Design the fuselage's half of a joint at which a drone's tail comes off for packing.

Datum: centreline x 0, y aft of the wing's leading edge, z up from the ground. The foam fuselage ends flat at y 577, where it is an oval 108 mm wide, from z 44 to 155, widest at z 112. The tail's half meets yours at y 583.

The tail brings three tongues, 12 mm wide, forward to y 565.5: one at the top (outer face at z 148.5) and one on each side (outer face at x ±45.8, middle at z 95). These faces lie 7 to 8 mm under the skin, and each is threaded for an M3 × 10 button-head screw (head 5.7 mm) at y 571. The foam has pockets 14.2 mm wide there. No head may stand out of the skin. A nine-way connector, 22 × 9 mm, goes through at z 68.

Tail loads bend the joint by 3 N·m. Users undo it at each job. Quantity: 400 a year.

Three lugs must lie over tongues that enter from behind, with screws from three directions. A moulding tool would need slides for each, too much for 400 a year, so I print the ring in PA12 powder.

It is 6 mm deep. A 2 mm web gives a broad face to glue to the foam, and a rim 3 to 4 mm thick stiffens it and meets the tail. A large window, 72 × 76 mm, saves mass, and a thickened sleeve surrounds the connector.

The lugs are 14 mm wide, reach 12 mm forward into the foam's pockets and follow the skin. Each has a 6.4 mm bore, 2 to 3 mm deep, that hides the screw head, above 5 mm of solid nylon with a 3.4 mm hole. The ring is left full depth around each lug.

The tongue pulls the top lug at its underside, 53.5 mm above the side screws, so 3 N·m pulls it with 56 N. The 5 mm floor alone keeps 53 mm² beside the hole, so stress is about 1 MPa.

The part in CadQuery (millimetres):

```python
"""Front ring. Three lugs lie flush in the fuselage; the tail's tongues pass under them."""

import math
import cadquery as cq

DRAFT = 1
BODY = [(-295, 4, 56, 62, 59), (-292, 15, 49, 71, 60), (-281, 32, 41, 87, 61), (-238, 59, 27, 113, 66), (-160, 86, 16, 145, 76), (-60, 100, 10, 172, 88),
        (60, 103, 10, 195, 97), (200, 99, 10, 190, 101), (340, 86, 17, 172, 104), (460, 70, 29, 163, 108), (577, 54, 44, 155, 112),
        (700, 40, 68, 140, 114), (800, 27, 87, 131, 115), (878, 9, 104, 125, 115)]
FULLNESS = 2.4
RING_Y, RING_T, RING_WEB, RING_RIM, LUG_W, LUG_L = 577, 6, 2, 4, 14, 12
LUGS = (((0, 156.5), (0, 0, 1)), ((54, 95), (1, 0, 0)), ((-54, 95), (-1, 0, 0)))  # x and z at the skin (the top one 1 mm above it), and the way out
LUG_T = 8
LUG_SINK = 3
TAIL_PLUG_Z = 68
PLUG = (22, 9, 14)


def between(rows, count):
    """Rows at even steps, on curves that pass through the given ones and never overshoot them."""
    steps = [math.hypot(b[0] - a[0], max(abs(v - u) for u, v in zip(a[1:], b[1:]))) for a, b in zip(rows, rows[1:])]
    rates = [[(v - u) / h for u, v in zip(a, b)] for a, b, h in zip(rows, rows[1:], steps)]
    slopes = [rates[0], *([2 * p * q / (p + q) if p * q > 0 else 0 for p, q in zip(a, b)] for a, b in zip(rates, rates[1:])), rates[-1]]
    out = []
    for i in range(count):
        s, k = i * sum(steps) / (count - 1), 0
        while k < len(steps) - 1 and s > steps[k]:
            s, k = s - steps[k], k + 1
        t, h = s / steps[k], steps[k]
        out.append([(1 + 2 * t) * (1 - t) ** 2 * a + t * (1 - t) ** 2 * h * p + t * t * (3 - 2 * t) * b + t * t * (t - 1) * h * q
                    for a, b, p, q in zip(rows[k], rows[k + 1], slopes[k], slopes[k + 1])])
    return out


def oval(row):
    """The port half of a fuselage section, which reaches 1 past the middle."""
    y, half, belly, back, mid = row
    power = 2 / FULLNESS
    fine = [cq.Vector((half + 1) * abs(math.sin(t)) ** power * (0 < k < 200) - 1, y, mid + ((back if k < 100 else belly) - mid) * abs(math.cos(t)) ** power)
            for k, t in ((k, k * math.pi / 200) for k in range(201))]
    run = [0]
    for a, b in zip(fine, fine[1:]):
        run.append(run[-1] + (b - a).Length)
    points = [fine[0]]
    for k in range(1, 10):
        s = run[-1] * k / 10
        i = max(j for j in range(200) if run[j] <= s)
        points.append(fine[i] + (fine[i + 1] - fine[i]) * ((s - run[i]) / (run[i + 1] - run[i])))
    points.append(fine[-1])
    ways = [cq.Vector(way, 0, -math.tan(math.radians(DRAFT))) * (run[-1] / 10) for way in (1, -1)]
    return cq.Wire.assembleEdges([
        cq.Edge.makeSpline(points, tangents=ways, parameters=list(range(11)), scale=False),
        cq.Edge.makeLine(points[-1], points[0]),
    ])


def both_halves(half, y0, y1):
    """The port half between two stations, and its mirror image."""
    port = cq.Workplane("XY").box(400, y1 - y0, 460, centered=False).translate((0, y0, -10))
    return cq.Workplane(obj=half).intersect(port).mirror("YZ", union=True)


def lug_plane(k, height):
    (x, z), out = LUGS[k]
    plane = cq.Plane(origin=(x, RING_Y - LUG_L / 2, z), xDir=(0, 1, 0), normal=out)
    return cq.Workplane(plane).workplane(offset=height)


def lug_block(k, x, width, z):
    return lug_plane(k, z[0]).center((x[0] + x[1]) / 2, 0).rect(x[1] - x[0], width).extrude(z[1] - z[0])


body_skin = cq.Solid.makeLoft([oval(row) for row in between(BODY, 64)])

# A rim and a web, recessed from the joint but for a pad at each lug and a sleeve for the plug.
_, half, belly, back, mid = next(row for row in BODY if row[0] == RING_Y)
inner = oval((RING_Y + RING_WEB, half - RING_RIM, belly + RING_RIM, back - RING_RIM, mid))
recess = both_halves(cq.Solid.extrudeLinear(inner, [], cq.Vector(0, 2 * (RING_T - RING_WEB), 0)), RING_Y, 900)
for k in range(len(LUGS)):
    recess = recess.cut(lug_block(k, (0, 30), LUG_W + 6, (-30, 8)))

window = (
    cq.Workplane("XZ", origin=(0, RING_Y - 1, 101))
    .rect(72, 76)
    .extrude(-(RING_T + 2))
    .edges("|Y")
    .fillet(30)
)
plug_plane = cq.Workplane("XZ", origin=(0, RING_Y, TAIL_PLUG_Z))
sleeve = plug_plane.rect(PLUG[0] + 5, PLUG[1] + 5).extrude(-RING_T)
opening = plug_plane.rect(PLUG[0] + 0.4, PLUG[1] + 0.4).extrude(-RING_T)

ring = both_halves(body_skin, RING_Y, RING_Y + RING_T).cut(recess).cut(window).union(sleeve).cut(opening)

near = both_halves(body_skin, RING_Y - LUG_L, RING_Y + 1)
for k in range(len(LUGS)):
    ring = (
        ring.union(near.intersect(lug_block(k, (-LUG_L, LUG_L / 2), LUG_W, (-LUG_T, 8))))
        .cut(lug_block(k, (-LUG_L, 20), LUG_W - 1.2, (-30, -LUG_T)))
        .cut(lug_plane(k, -LUG_T).circle(3.4 / 2).extrude(20))
        .cut(lug_plane(k, -LUG_SINK).circle(6.4 / 2).extrude(20))
    )

result = ring
```
